Please design the hold-down for a robot's battery. The battery weighs 14.5 kg, is 197 mm wide and 170 mm high, and stands on the hull floor inside a frame 10 mm thick. It must stay put over kerbs, and if the robot ends up on its back, when the part carries 142 N.

The frame has an M6 thread 125 mm to each side of the battery's middle, and its top reaches 143 mm out. The line through the threads is 25 mm off the battery's centre, away from the poles, whose near edge is 71 mm from that line. A sponge pad 10 mm thick and 180 mm long goes between your part and the battery's top, and should be squeezed by 3 mm.

Batteries give off some acid mist when charging. The fitter must get the part off with one tool. Quantity: 60 a year.

A bent strap over the top needs only two screws and nothing on the battery itself. Acid mist rules out bare mild steel, so it is 304 stainless, 2 mm thick and 40 mm wide, laser cut, bent four times and passivated.

The height follows from the stack. The battery's top is 160 mm above the frame and the squeezed pad takes 7, so the strap's underside is at 167 mm. Its feet then lie flat on the frame when the screws are tight, and the squeeze is the same every time.

The legs stand 9 mm clear of the battery on each side, which lets the strap drop over it easily. The feet reach 137 mm out, with 6.6 mm holes at 125.

On its back, the battery's weight alone bends the top span to about 170 MPa if the ends give no help, below the 205 MPa yield of annealed 304.

The part in CadQuery (millimetres):

```python
"""Battery strap."""

import cadquery as cq

CLEAR = {3: 3.4, 4: 4.5, 5: 5.5, 6: 6.6, 8: 9, 10: 11}
BATTERY = (165, 197, 170)
TRAY_T = 10
STRAP_W = 40
STRAP_T = 2
STRAP_SCREW = 125
PAD_T = 10
PAD_SQUEEZE = 3
BOTH = (-1, 1)

leg, top, toe = BATTERY[1] / 2 + 9 + STRAP_T, BATTERY[2] + PAD_T - PAD_SQUEEZE + STRAP_T - TRAY_T, STRAP_SCREW + 12
r = 1.5 * STRAP_T  # inner bend radius
outer = r + STRAP_T

# Half of the bent section, mirrored to the other side
strap = (
    cq.Workplane("YZ")
    .moveTo(0, top)
    .hLineTo(leg - outer)
    .tangentArcPoint((leg, top - outer), relative=False)
    .vLineTo(outer)
    .tangentArcPoint((leg + r, STRAP_T), relative=False)
    .hLineTo(toe)
    .vLineTo(0)
    .hLineTo(leg + r)
    .tangentArcPoint((leg - STRAP_T, outer), relative=False)
    .vLineTo(top - outer)
    .tangentArcPoint((leg - outer, top - STRAP_T), relative=False)
    .hLineTo(0)
    .close()
    .extrude(STRAP_W / 2, both=True)
    .mirror("XZ", union=True)
)

# Screw holes in the feet
holes = (
    cq.Workplane("XY")
    .pushPoints([(0, s * STRAP_SCREW) for s in BOTH])
    .circle(CLEAR[6] / 2)
    .extrude(STRAP_T)
)

result = strap.cut(holes)
```
